A battery pack lies crosswise in a small robot that bumps into its charging dock several times a day. This part sits under the pack and keeps it from sliding fore and aft.

Datum: the pack's centre on the floor plate, X forward, Y across.

- Pack: 88 (X) x 240 (Y) x 68 high, 2.8 kg, edges of radius 3. It rests on a foam pad squeezed to 2.
- A bump stops the robot at about 29 m/s², so the pack pushes with 82 N along X.
- A separate strap, 44 wide, goes over the pack. Its feet stand on this part out to Y ±146, and four M4 screws pass through both at X ±12, Y ±137.
- The pack is lifted straight out once the strap is off. Its plugs, on the rear face, start about 44 above the floor plate.
- 4,000 a year.

The bump pushes only along X, so I give the tray two walls, in front of and behind the pack, and leave the ends open. That needs two bends in one blank: 2 mm DC01, cut by laser and zinc plated.

The walls are 90 mm apart inside, 1 mm off the pack on each side. They rise 22 mm from the floor plate, well under the plugs. If the whole 82 N acted at the top edge of one 220 mm wall, the root would see 82 x 20 = 1,640 N mm, or 11 MPa. The upper corners have a 4 mm radius to spare hands and cables.

In the middle the floor runs on as two tongues, 44 mm wide, out to Y ±146. The strap's feet stand on them, and the same four screws hold both pieces through 5 mm holes.

The model, in CadQuery:

```python
"""Battery tray."""

import cadquery as cq

SHEET_T = 2
BEND_R = 2
BATTERY = (88, 240, 68)
STRAP_W = 44
STRAP_FOOT = 146
STRAP_SCREWS = (24, 274)
CRADLE = (BATTERY[0] / 2 + 2, BATTERY[1] / 2 - 10, 22)


w, walls, high = CRADLE
inside = (
    cq.Workplane("XY", origin=(0, 0, SHEET_T))
    .box(2 * w - SHEET_T, 2 * walls, high, centered=(True, True, False))
    .edges("|Y and <Z")
    .fillet(BEND_R)
)
cradle = (
    cq.Workplane("XY")
    .box(2 * w + SHEET_T, 2 * walls, high, centered=(True, True, False))
    .edges("|Y and <Z")
    .fillet(BEND_R + SHEET_T)
    .cut(inside)
    .edges("|X and >Z")
    .fillet(4)
)
strap = (
    cq.Workplane("XY")
    .box(STRAP_W, 2 * STRAP_FOOT, SHEET_T, centered=(True, True, False))
    .edges("|Z")
    .fillet(3)
)

result = (
    cradle.union(strap)
    .faces("<Z")
    .workplane(origin=(0, 0, 0))
    .rarray(*STRAP_SCREWS, 2, 2)
    .hole(2 * 2.5)
)
```
